At 748 mm above the floor the upper and lower covers of a robot's body meet in a level seam, with rims at 747.5 and 748.5, and need support from inside so that they stay flush and the upper one has something to stand on, with about 20 N of weight. The covers are 3 mm thick and oval outside, with half axes of about 164 across and 153 front to back; they are split into front and rear halves, and one piece should serve for either half, which makes 240 a year. On each side a support block offers a level face 740 high with holes for 2.9 mm thread-forming screws at x ±150, y ±5 from the body's axis.

A half ring can go in from the front or the rear, and the oval is the same both ways, so one shape covers both. It follows a curved wall and has fine detail. I sinter it in PA12 and leave it bare, so it can be bonded.

The ring is 16 mm high, 8 mm to each side of the seam, and about 5 mm thick. It lies 0.1 mm inside the covers, which leaves a bond line where the front half is glued to the lower cover. Everywhere else the gap stays dry, so that the upper and rear covers still come off; the rear half is held by its two screws alone. Round its outside, up to 5 mm from the dividing plane, runs a 0.8 mm rib that lies in the 1 mm seam between the rims. The upper cover stands on it, and it stops 1.5 mm under the outer surface, so the seam shows as a shadow line.

At each end a 3 mm lug rests on the block's face, with a 3.4 mm hole at x ±150, y 5. The ring stops 0.1 mm short of the dividing plane, so two halves never fight each other.

The model, in build123d:

```python
"""Waist hoop. Half of the hoop behind the waist seam; its rib lies between the rims of skirt and torso."""

import math
from bisect import bisect
from functools import cache
from itertools import accumulate
from build123d import *

LOW = (Align.CENTER, Align.CENTER, Align.MIN)
CUT = Mode.SUBTRACT
CLEAR = {3: 3.4, 4: 4.5, 5: 5.5, 6: 6.6, 8: 9}  # clearance holes; a hole at a screw's own diameter is tapped
GLUE = 0.1
WALL = 3
SKIN = ((180, 254, 254, 2), (260, 251, 251, 2), (340, 246, 246, 2), (420, 238, 237, 2), (505, 225, 222, 2.04), (595, 206, 200, 2.1), (665, 187, 179, 2.17),
        (730, 169, 158, 2.25), (790, 152, 140, 2.32), (845, 137, 125, 2.38), (900, 126, 113, 2.4), (960, 122, 106, 2.4), (1020, 127, 106, 2.4), (1080, 139, 110, 2.42),
        (1140, 153, 110, 2.48), (1190, 161, 102, 2.55), (1222, 162, 89, 2.55), (1241, 154, 75, 2.45), (1256, 131, 59, 2.3), (1267, 105, 43, 2.15), (1275, 76, 27, 2), (1280, 46, 13, 2))
WAIST_Z = 748
SEAM = 1
HOOP_H, HOOP_T, HOOP_X, HOOP_Y, HOOP_LUG = 16, 5, 150, 5, 3
HOOP_Z = WAIST_Z - HOOP_H / 2
TONGUE_W = 20
TONGUE_T = 2.5
RIB_H = 1.5


def curve(points):
    """400 points on the natural spline through these, whose first three numbers set the spacing."""
    steps = [math.dist(a[:3], b[:3]) for a, b in zip(points, points[1:])]
    bends = [[0] * len(points[0]) for _ in points]
    for _ in range(30):
        for k in range(1, len(points) - 1):
            p, q = steps[k - 1:k + 1]
            bends[k] = [(6 * ((c - b) / q - (b - a) / p) - p * u - q * v) / (2 * (p + q)) for a, b, c, u, v in zip(*points[k - 1:k + 2], bends[k - 1], bends[k + 1])]
    run, out = [0, *accumulate(steps)], []
    for i in range(400):
        k = min(bisect(run, s := run[-1] * i / 399), len(steps)) - 1
        t = (s - run[k]) / steps[k]
        out.append([a + (b - a) * t - t * (1 - t) * steps[k] ** 2 * ((2 - t) * u + (1 + t) * v) / 6 for a, b, u, v in zip(points[k], points[k + 1], bends[k], bends[k + 1])])
    return out


rows_of = cache(curve)


def read(line, value, column):
    """The point of a line at which that column has the value."""
    k = min(max(bisect([p[column] for p in line], value), 1), len(line) - 1)
    t = (value - line[k - 1][column]) / (line[k][column] - line[k - 1][column])
    return [a + (b - a) * t for a, b in zip(line[k - 1], line[k])]


def oval(turn, along, a, b, full, x=0, y=0):
    """A point of an oval section; full is 2 for an ellipse, and more for a squarer one."""
    c, s = math.cos(turn), math.sin(turn)
    r = (abs(c) ** full + abs(s) ** full) ** (1 / full)
    return x + a * c / r, y + b * s / r, along


@cache
def meridian(rows, section, turn, depth):
    """A line along the body, depth under its surface."""
    fine = rows_of(rows)
    line, out = [section(turn, *r) for r in fine], []
    for k, (p, r) in enumerate(zip(line, fine)):
        u = [b - a for a, b in zip(section(turn - 0.001, *r), section(turn + 0.001, *r))]
        v = [b - a for a, b in zip(line[max(k - 1, 0)], line[min(k + 1, len(line) - 1)])]
        normal = [u[i - 2] * v[i - 1] - u[i - 1] * v[i - 2] for i in range(3)]
        out.append([c - depth * n / math.hypot(*normal) for c, n in zip(p, normal)])
    return out


@cache
def sculpt(rows, start, end, depth=0, section=oval, half=False, past=0, sections=20, spans=32):
    """A smooth solid along z, depth under the surface that the rows give. half: only what lies at +y."""
    turns = [k * math.tau / spans for k in range(spans // 2 + 1 if half else spans)]
    lines = [meridian(rows, section, t, depth) for t in turns]
    run = [0, *accumulate(math.dist(a, b) for a, b in zip(lines[0], lines[0][1:]))]
    scale = [(s, p[2]) for s, p in zip(run, lines[0])]
    first, last = read(scale, start, 1)[0], read(scale, end, 1)[0]
    wires = []
    for i in range(sections):
        level = read(scale, first + (last - first) * i / (sections - 1), 0)[1]
        points = [Vector(*read(line, level, 2)) for line in lines]
        if half:
            step = Vector(0, points[1].Y, 0)
            edges = [Edge.make_spline(points, [step, -step], parameters=list(range(len(points))), scale=False)]
            back = [points[-1], *(p - Vector(0, past, 0) for p in (points[-1], points[0]) if past), points[0]]
            wires.append(Wire(edges + [Edge.make_line(a, b) for a, b in zip(back, back[1:])]))
        else:
            points = points[-spans // 4:] + points[:-spans // 4]
            wires.append(Wire([Edge.make_spline(points, periodic=True, parameters=list(range(spans + 1)))]))
    return Solid.make_loft(wires)


def holes(spots, d, depth=None, plane=Plane.XY):
    """Round holes at these spots of a plane: through all, or so deep."""
    with Locations(*[plane.location * Pos(*spot) for spot in spots]):
        Hole(d / 2, depth)


def under_skin(low, high, depth):
    return sculpt(SKIN, low - 5, high + 5, depth, sections=5 + int((high - low) / 20))


span, behind = (HOOP_Z, HOOP_Z + HOOP_H), (Align.CENTER, Align.MIN, Align.MIN)
with BuildPart() as rib:
    with Locations((0, 2 * TONGUE_T, WAIST_Z - SEAM / 2 + GLUE)):
        Box(400, 200, SEAM - 2 * GLUE, align=behind)
    add(under_skin(*span, WALL - RIB_H), mode=Mode.INTERSECT)
with BuildPart() as room:
    add(under_skin(*span, WALL + HOOP_T))
    with Locations((0, 0, HOOP_Z - 1)), GridLocations(2 * HOOP_X + 20, 0, 2, 1):
        Box(30, TONGUE_W, HOOP_LUG + 1, align=LOW, mode=CUT)
with BuildPart() as hoop:
    with Locations((0, GLUE, HOOP_Z)):
        Box(400, 200, HOOP_H, align=behind)
    add(under_skin(*span, WALL + GLUE), mode=Mode.INTERSECT)
    add(rib.part)
    add(room.part, mode=CUT)
    holes([(s * HOOP_X, HOOP_Y) for s in (-1, 1)], CLEAR[3], HOOP_LUG, Plane.XY.offset(HOOP_Z + HOOP_LUG))

result = hoop.part
```
